- The lower arm of a robot is a cast trough, open on one side. This part closes it against twist: at most 330 N m about its length, when the robot's base joint hits its stop.
- Datum: shoulder axis 0/0, elbow axis 0/420 (mm).
- M4 threads, all in one plane, at -74/85, -79.5/125, -85/168, -91.5/215, -62/372, -52.5/405, -29.5/455, 0/466, 29.5/455, 46/424, 36/377, 20/318, 8/275, 13.5/185, 26/140, 41/85; and on a 124 circle round 0/0 at 15, 52.5, 90, 127.5, 165, 245 and 318°.
- Trough outline: radii 77 at 0/0, 110 at 0/246, 61 at 0/420, hollowed by 86 at 103/240. Stay 7 inside it.
- Cover columns, 15 across, pass at 51/439, 34/339, 10/247, 39/122, 66/-23, -53/-47, -85/107, -103/257, -75/357, -50/441.
- A harness of up to 7 mm passes at both axes and is tied near -25/82, -31/266 and -17/335.
- Plugs of a 44 x 84 upright board at -38/172 stay reachable.
- 1,500 yearly.

All the threads lie in one plane, so a flat sheet does the job: 6061-T6, 4 mm thick, laser cut with no bends. Its edge follows the trough 7.5 mm inside the outline. Ten round bites of 9 mm radius let the cover's columns past, with their mouths rounded by 2 mm.

Twist makes a shear flow round the closed box. With about 4,800 mm² enclosed, 330 N m gives 330,000 / 9,600 = 34 N/mm. For shear the weak place is beside the upper end of the board's window, where 77 mm of the 113 mm width is left; the mean shear there is about 12 MPa. Bending is worse: 34 x 113 = 3,800 N crosses the window, about half in each strip beside it, on a lever of half the 74 mm straight. That is 1,900 x 37 = 70,000 N mm. The narrowest strip, 32 mm at the window's lower end, has a section modulus of 4 x 32² / 6 = 683 mm³ and so sees about 100 MPa; 6061-T6 yields at 240 or more. That window is 36 mm wide and 110 long, enough for fingers and plugs.

Two 36 mm holes pass the harness at the axes. It bends over their rims and moves there as the joints turn, and it bends over both ends of the board's window on its way to the plugs. Bare laser-cut edges would chafe the wires, so all three rims have a 1 mm rounding on both faces, milled after the laser, and are then brushed smooth. At each tie point a pair of 8 x 4 mm slots leaves a 6 mm bar, so the sheet itself holds the ties and needs no brackets. The 23 screw holes are 4.5 mm, which takes up the spread of a cast and tapped part. It also leaves the shear flow to friction. The screw at -91.5/215 serves 104 mm of edge, so 34 x 104 = 3,500 N, and a fully tightened M4 of class 12.9 grips with only about 1,300 N. At 330 N m the sheet therefore slips a few tenths of a millimetre, until the screws bear. They hold, with 3,500 / 8.8 = 400 MPa of shear where they can take about 700, but the arm may stay twisted. The joints' zero marks don't show that, so after such a blow the tool must be checked against a known point in the cell. If it is off, the sheet's screws are slackened to let the trough spring back, and tightened again.

The part in CadQuery (millimetres):

```python
"""Arm brace."""

import math
import cadquery as cq

ARM_L = 420
ARM_PLAN = [(0, 0, 77), (103, 240, -86), (0, ARM_L, 61), (0, 246, 110)]  # x, z, r; a negative radius is hollow
ARM_COVER_SCREWS = [(51, 439), (34, 339), (10, 247), (39, 122), (66, -23), (-53, -47), (-85, 107),
                    (-103, 257), (-75, 357), (-50, 441)]
BRACE_T = 4
BRACE_INSET = 7.5
BRACE_ROUND = 1  # on both faces, at the rims that the harness bends over; milled after the laser, then brushed
BRACE_POSTS = [(-74, 85, 188), (-79.5, 125, 188), (-85, 168, 188), (-91.5, 215, 188), (-62, 372, 164), (-52.5, 405, 164), (-29.5, 455, 130), (0, 466, 90),
               (29.5, 455, 50), (46, 424, 5), (36, 377, -15), (20, 318, -15), (8, 275, -15), (13.5, 185, 15), (26, 140, 15), (41, 85, 15)]  # x, z and the way to the wall
BRACE_HUB_SCREWS = (124, (15, 52.5, 90, 127.5, 165, 245, 318))  # their circle and angles
BRACE_WINDOW, BRACE_TIES, TIE_SLOT, TIE_BAR = 36, [(-25, 82, 107), (-31, 266, 79), (-17, 335, 79)], (8, 4), 6  # ties: x, z and the harness's way
LARGE_AMP = (44, 84)
ARM_BOARD_AT = (-38, 172)
CLEARANCE = {3: 3.4, 4: 4.5, 5: 5.5, 8: 9}


def polar(r, degrees, about=(0, 0)):
    return about[0] + r * math.cos(math.radians(degrees)), about[1] + r * math.sin(math.radians(degrees))


def plan(circles, inset=0):
    """The outline of a chain of circles and their common tangents, counter-clockwise."""
    circles = [((x, y), r - inset) for x, y, r in circles]
    runs = []
    for (a, ra), (b, rb) in zip(circles, circles[1:] + circles[:1]):
        out = math.degrees(math.atan2(b[1] - a[1], b[0] - a[0]) - math.acos((ra - rb) / math.dist(a, b)))
        runs.append((polar(ra, out, a), polar(rb, out, b)))
    outline = cq.Workplane("XY").moveTo(*runs[0][0])
    for (_, q), (s, _) in zip(runs, runs[1:] + runs[:1]):
        outline = outline.lineTo(*q).tangentArcPoint(s, relative=False)
    return outline.close()


def ring(d, angles):
    return [polar(d / 2, a) for a in angles]


BRACE_SCREWS = [at[:2] for at in BRACE_POSTS] + ring(*BRACE_HUB_SCREWS)

outline = plan(ARM_PLAN, BRACE_INSET)
rim_wire = outline.val()


def notch_corner(edge):
    at = edge.Center().toTuple()[:2]
    return any(abs(math.dist(at, screw) - 9) < 0.01 for screw in ARM_COVER_SCREWS) and rim_wire.distance(edge) < 0.01


# the plate, with notches around the cover's screws
piece = (
    outline.extrude(BRACE_T)
    .cut(cq.Workplane("XY").pushPoints(ARM_COVER_SCREWS).circle(9).extrude(BRACE_T))
    .edges("|Z").filter(notch_corner).fillet(2)
)

# screw holes, harness holes and the board's window
piece = (
    piece
    .cut(cq.Workplane("XY").pushPoints(BRACE_SCREWS).circle(CLEARANCE[4] / 2).extrude(BRACE_T))
    .cut(cq.Workplane("XY").pushPoints([(0, 0), (0, ARM_L)]).circle(BRACE_WINDOW / 2).extrude(BRACE_T))
    .cut(cq.Workplane("XY").center(*ARM_BOARD_AT).slot2D(LARGE_AMP[1] - 10 + BRACE_WINDOW, BRACE_WINDOW, 90).extrude(BRACE_T))
)

# a pair of slots for each tie
for x, z, a in BRACE_TIES:
    pair = [polar((TIE_BAR + TIE_SLOT[1]) / 2, a + side, (x, z)) for side in (-90, 90)]
    piece = piece.cut(cq.Workplane("XY").pushPoints(pair).slot2D(*TIE_SLOT, a).extrude(BRACE_T))

# the two harness holes and the board's window; the rims of screw holes and tie slots are shorter
rims = [rim for face in piece.faces("|Z").vals() for rim in face.innerWires() if rim.Length() > BRACE_WINDOW]
piece = piece.newObject([edge for rim in rims for edge in rim.Edges()]).fillet(BRACE_ROUND)

result = piece
```
